A sweeping robot looks ahead with a depth camera through a dark window in its face, and this part frames the window and holds it in the face cover. Measured from the centre of the cover's outer surface there, the opening is round-ended, 98 x 33 mm seen from straight ahead, in a skin that leans back about 8 degrees and also curves back across the face, by 0.8 mm from the centre to the opening's ends; the window is a flat round-ended pane of 93 x 28 x 3 mm that must stand upright; and the camera's front is 21 mm behind, with lenses up to 32 mm to either side. It sees only wiping with a cloth, indoors, and 2,400 are made a year.

An upright pane in a leaning skin calls for a shallow cup whose rim is cut on the slant. I mould it in ABS, like the cover to which it is bonded.

The outside fills the opening with about 0.1 mm to spare all round at the rim and 0.2 mm at the back, which is both its draft and the way in for the adhesive. The wall is about 2 mm thick.

The floor has an opening of 88 x 23 mm, so the pane rests on a ledge 2.5 mm wide all round, with 0.3 mm of play at its edge. The rim is cut flat, 1.2 mm below the skin at the centre. The skin falls back 0.8 mm by the opening's ends, so there the rim lies 0.4 mm below it; a cut only 0.6 mm deep at the centre would leave the ends 0.2 mm proud under the cloth. The cup's back lies 13 mm behind the skin and leaves 8 mm to the camera.

The model, in build123d:

```python
"""Mouth bezel.

The origin is the middle of the floor's front face, on which the pane rests, 11 mm behind the centre of the cover's outer surface. z points ahead, out of the face, and y up.
"""

import functools
import math
from build123d import *

FACE_ROWS = [((-307, 225), (253, -267, 225)), ((-303, 267), (253, -257, 267)), ((-292, 365), (252, -237, 365)),
             ((-274, 470), (251, -214, 468)), ((-256, 545), (250, -195, 535)), ((-233, 590), (250, -179, 571)),
             ((-200, 619), (249, -157, 593)), ((-160, 636), (249, -124, 608)), ((-100, 650), (248, -75, 618)),
             ((-20, 662), (247, -15, 629)), ((60, 673), (246, 60, 645)), ((130, 678), (244, 130, 660)),
             ((200, 680), (242, 200, 668))]
FACE_CROWN = [(0, 0), (0.25, 0.025), (0.5, 0.11), (0.72, 0.27), (0.86, 0.48), (0.95, 0.76), (1, 1), (1.06, 1.38)]  # share of the half width, share of the fall
MOUTH_Z, MOUTH_W, MOUTH_H, MOUTH_Y = 365, 98, 33, -281


def facing(at, normal, x_dir=None):
    """The plane through a point that looks along normal; its x is level unless given."""
    normal = Vector(normal).normalized()
    level = Vector(0, 0, 1).cross(normal)
    return Plane(at, x_dir or (level if level.length > 0.3 else Vector(1, 0, 0) - normal * normal.X), normal)


def tapered(lower, z0, upper, z1, plane=Plane.XY):
    """The solid between two outlines of the same kind."""
    return Solid.make_loft([(plane.offset(z) * s).faces()[0].outer_wire() for s, z in ((lower, z0), (upper, z1))], ruled=True)


def on_skin(skin, through, way):
    """The tangent plane where a line that comes from outside along way meets the skin."""
    start = Vector(through) - Vector(way) * 1000
    at, normal = min(skin.find_intersection_points(Axis(start, way)), key=lambda hit: (hit[0] - start).length)
    return facing(at, normal if normal.dot(Vector(way)) < 0 else -normal)


def between(points, steps):
    """Points on the natural cubic spline through the given ones, spaced by chord length."""
    knots = [0]
    for a, b in zip(points, points[1:]):
        knots.append(knots[-1] + math.dist(a, b))
    curves = [Edge.make_spline([Vector(t, p[k]) for t, p in zip(knots, points)], parameters=knots) for k in range(len(points[0]))]
    return [[c.geom_adaptor().Value(knots[-1] * i / steps).Y() for c in curves] for i in range(steps + 1)]


def seat(at, way, x_dir=None):
    return Location(facing(at, way, x_dir))


@functools.cache
def face_skin(depth=0):
    """The surface of the face and top, or the one that lies so deep under it."""
    if depth:
        outer = face_skin()
        sign = 1 if outer.normal_at(0.5, 0.5).Z > 0 else -1
        grid = [[outer.position_at(i / 48, j / 48) - outer.normal_at(i / 48, j / 48) * sign * depth for j in range(49)] for i in range(49)]
    else:
        across = between([(-u, g) for u, g in FACE_CROWN[:0:-1]] + FACE_CROWN, 40)
        grid = [[Vector(u * x, y0 + (y - y0) * g, z0 + (z - z0) * g) for u, g in across]
                for y0, z0, x, y, z in between([(*middle, *seam) for middle, seam in FACE_ROWS], 40)]
    return Face.make_surface_from_array_of_points(grid, tol=0.02, min_deg=3, max_deg=3)


@functools.cache
def on_face(x, z):
    return on_skin(face_skin(), (x, 0, z), (0, 1, 0))


def stadium(w, h, inset=0):
    with BuildSketch() as outline:
        SlotOverall(w - 2 * inset, h - 2 * inset)
    return outline.sketch


MOUTH_SEAT = seat((0, MOUTH_Y, MOUTH_Z), (0, -1, 0))
MOUTH_RIM = Plane(MOUTH_SEAT.inverse() * on_face(0, MOUTH_Z).offset(-1.2).location)  # so deep that the flat rim stays below the curved skin at the opening's ends

outside, inside = (tapered(stadium(MOUTH_W, MOUTH_H, inset + 0.2), z, stadium(MOUTH_W, MOUTH_H, inset), 16) for inset, z in ((0.03, -2), (2, 0)))
with BuildPart() as bezel:
    add(outside)
    add(inside, mode=Mode.SUBTRACT)
    extrude(stadium(MOUTH_W, MOUTH_H, 5), amount=-5, mode=Mode.SUBTRACT)
    split(bisect_by=MOUTH_RIM, keep=Keep.BOTTOM)

result = bezel.part
```
